This piece connects a trombone's hand slide to its bell section, and the air passes through it. The datum is the front face of the receiver on the bell section; distances run forward.

- Receiver: a conical bore, 15.4 mm at the face, narrowing 1:20 on diameter for 32 mm. The joint must seal, carry bending, and come apart by hand every day.
- A captive nut on the receiver has an M20 × 1 thread from 1 to 7 mm and pulls the joint together.
- Slide tube: 13.3 mm outside, 12.7 mm inside, soldered in with its end at 10 mm.
- Barrel: 18 mm outside, 16.6 mm bore, soldered on from 20 mm.
- A cork ring inside the barrel rests against this piece at 32 mm, and is pushed with 50 N.
- Bending at the joint: up to 5 N m.
- Moist breath; 3,000 a year.

One turned piece does four jobs in line, so taper, thread and bore can share one axis. Free-cutting C360 brass bar suits the threading and the fine finish that the taper needs.

The male taper is 13.9 mm at the tip and enters 30 mm, 2 mm short of the cone's end, so the cone seats before anything bottoms. The M20 × 1 thread runs from 2 to 7 mm ahead of the receiver's face. That gap lets the nut keep pulling as the taper wears.

The bore is 12.7 mm, flush with the slide tube, which sits 22 mm deep in a 13.4 mm counterbore. An 18 mm body continues the barrel's outside. Then a 16.5 mm spigot, 12 mm long, plugs the barrel, and its end face backs the cork.

The wall is thinnest at the tip, 0.6 mm, where the receiver supports it. At the receiver's mouth the section has 193 mm³, so 5 N m gives 26 MPa.

CAD program (FreeCAD, mm):

```python
"""Tenon; z runs forward from its tip, 30 mm behind the receiver's face. The X values count from 6 mm ahead of that face."""

import FreeCAD as App
import Part
from FreeCAD import Vector

GAP = 0.05  # solder gap a side
EDGE = 0.3  # chamfer of turned edges
TAPER = 1 / 20  # of mouthpiece shank and tenon, on diameter
BORE = 12.7
RELIEF_D = 13.3
BARREL_X = 14
BARREL_D = 18
BARREL_BORE, SPIGOT_L = 16.6, 12  # tenon and mouthpiece receiver plug the barrels, and carry the inner tubes
CORK_X = BARREL_X + SPIGOT_L
THREAD_D = 20
TENON_THREAD_L = 5
RECEIVER_X = -56
RECEIVER_L = 50
TENON_TIP = 13.9
TENON_IN = 30
TENON_L = 32
TENON_X = RECEIVER_X + RECEIVER_L - TENON_IN
SHANK_IN = 25
MOUTHPIECE_X = -54
MOUTHPIECE_L = 82
MOUTH_RECEIVER_X = MOUTHPIECE_X + MOUTHPIECE_L - SHANK_IN
ENTRY_LIP = 1
INNER_X = MOUTH_RECEIVER_X + ENTRY_LIP


def rod(d, z0, z1):
    """A round along z."""
    return Part.makeCylinder(d / 2, z1 - z0, Vector(0, 0, z0))


shoulder, length = BARREL_X - TENON_X - 2 * GAP, CORK_X - TENON_X

tenon = Part.makeCone(TENON_TIP / 2, (TENON_TIP + TENON_L * TAPER) / 2, TENON_L)

barrel = rod(BARREL_D, TENON_L, shoulder)
barrel = barrel.makeChamfer(EDGE, [e for e in barrel.Edges if e.CenterOfMass.z > shoulder - EDGE])

thread = rod(THREAD_D, TENON_L, TENON_L + TENON_THREAD_L)
thread = thread.makeChamfer(0.7, [e for e in thread.Edges if isinstance(e.Curve, Part.Circle)])

result = (
    tenon.fuse(barrel)
    .fuse(thread)
    .fuse(rod(BARREL_BORE - 2 * GAP, shoulder, length))
    .cut(rod(BORE, 0, length))
    .cut(rod(RELIEF_D + 2 * GAP, INNER_X - TENON_X - 2 * GAP, length))
    .removeSplitter()
)
Part.show(result)
```
